Each wing of a survey drone carries a detachable boom with a lift rotor at either end. This fitting stays on the left boom and joins it to the wing, by hand and with no loose parts. In mm: x sideways and z up from the boom's axis, y aft from the wing's leading edge.

- Boom: Ø18 from y 44 to 212.
- Wing feet: faces at z 13.5, 36 × 11, at y 56 and 200, each with M3 threads at x ±13.5. The rear foot has a Ø5.3 hole at x 0; the front one a slot, 5.3 wide and 6.7 long in y, at x 3.5. Both are 17 deep.
- Electrical plug: 8 × 30, centre y 135, round in front and square behind, rising from z 10.5.
- The boom must fit only its own wing, one way round.
- Load: a rotor 354 ahead of the front foot lifts 40 N.
- 300 a year.

The rotor's 40 N levers the boom about its front foot: that foot is pushed with 40 × 498/144 = 138 N, and the rear one is pulled down with 98 N, or 49 N a screw. Printed PA12 carries this easily and allows rings, columns and a plug surround in one piece.

Two rings, 12 mm long with 1.9 mm walls, are bonded on the boom, joined by a low spine. Each has a column on both sides from z -5 up to the foot's face, with a 4 mm hole right through. A waisted M3 screw, kept in by a threaded insert at the bottom, then floats 0.5 mm each way to find its thread.

Two 5 mm pegs, 14 mm high, do the locating. The rear one sets the boom and the front one only aims it. Being 3.5 mm off centre, the front peg refuses the wrong wing and a reversed boom. A 1.9 mm wall surrounds the plug.

CAD program (build123d, mm):

```python
"""Left cradle."""

from build123d import *

SIDES = (1, -1)  # left, right
GLUE = 0.1  # bond line
LEAD_IN = 0.5  # chamfer of the rings' bores
M3_INSERT = 4
CONNECTOR_Y = 135
BOOM_PLUG = (8, 30)
DOUBLER_D, DOUBLER_Y = 18, (44, 212)  # bonded over the boom where it is bent most and slotted
CRADLE_Y, CRADLE_LENGTH, CRADLE_WALL, CRADLE_SCREW_X, CRADLE_COLUMN, CRADLE_Z = (56, 200), 12, 2, 13.5, 8, (-5, 13.5)
CRADLE_PEGS, CRADLE_PEG = (3.5, 0), (5, 14)  # x of the two pegs, which fit one wing and one way round; their diameter and height


def oblong(u0, u1, v0, v1):
    (u0, u1), (v0, v1) = sorted((u0, u1)), sorted((v0, v1))
    return outline([(u0, v0), (u1, v0), (u1, v1), (u0, v1)])


def outline(points):
    """A face through points given anticlockwise."""
    return Face(Wire.make_polygon(points))


def disc(u, v, d):
    return Pos(u, v) * Face(Wire.make_circle(d / 2))


def rod(d, start, end):
    way = Vector(end) - Vector(start)
    return Solid.make_cylinder(d / 2, way.length, Plane(start, z_dir=way))


def mouth(d, at, way, size=LEAD_IN):
    """The chamfer of a bore that begins at a point and runs along way."""
    return Solid.make_cone(d / 2 + size, d / 2, size, Plane(at, z_dir=way))


def level(z):
    return Plane.XY.offset(z)


def plug_outline(grow=0):
    """Of the boom's plug: round at the front and square at the back, so that it mates one way only."""
    wide, long = BOOM_PLUG
    half, front = wide / 2 + grow, CONNECTOR_Y - (long - wide) / 2
    return disc(0, front, 2 * half).fuse(oblong(-half, half, front, CONNECTOR_Y + long / 2 + grow)).clean().face()


side = 1

(low, top), outer, (peg_d, peg_h) = CRADLE_Z, DOUBLER_D + 2 * CRADLE_WALL, CRADLE_PEG
with BuildPart() as part:
    extrude(level(DOUBLER_D / 2 - 2) * oblong(-5, 5, *CRADLE_Y), 4)  # spine
    extrude(level(DOUBLER_D / 2 - 3) * plug_outline(CRADLE_WALL), top - DOUBLER_D / 2 + 3)
    for y, peg_x in zip(CRADLE_Y, CRADLE_PEGS):
        add(rod(outer, (0, y - CRADLE_LENGTH / 2, 0), (0, y + CRADLE_LENGTH / 2, 0)))
        with BuildSketch(level(low)):
            with Locations((0, y)):
                SlotCenterToCenter(2 * CRADLE_SCREW_X, CRADLE_COLUMN)
        extrude(amount=top - low)
        extrude(level(top) * disc(peg_x, y, peg_d), peg_h)
        chamfer(part.edges(Select.LAST).sort_by(Axis.Z)[-1], 1)
        for s in SIDES:  # the keeper's seat runs right through, so that the waisted screw floats 0.5 each way to find its thread
            extrude(level(low) * disc(s * CRADLE_SCREW_X, y, M3_INSERT), top - low, mode=Mode.SUBTRACT)
    add(rod(DOUBLER_D + 2 * GLUE, (0, DOUBLER_Y[0], 0), (0, DOUBLER_Y[1], 0)), mode=Mode.SUBTRACT)
    add([mouth(DOUBLER_D + 2 * GLUE, (0, y - CRADLE_LENGTH / 2, 0), (0, 1, 0)) for y in CRADLE_Y], mode=Mode.SUBTRACT)
    extrude(plug_outline(GLUE), top, dir=(0, 0, 1), mode=Mode.SUBTRACT)
    if side < 0:
        mirror(about=Plane.YZ, mode=Mode.REPLACE)

result = part.part
```
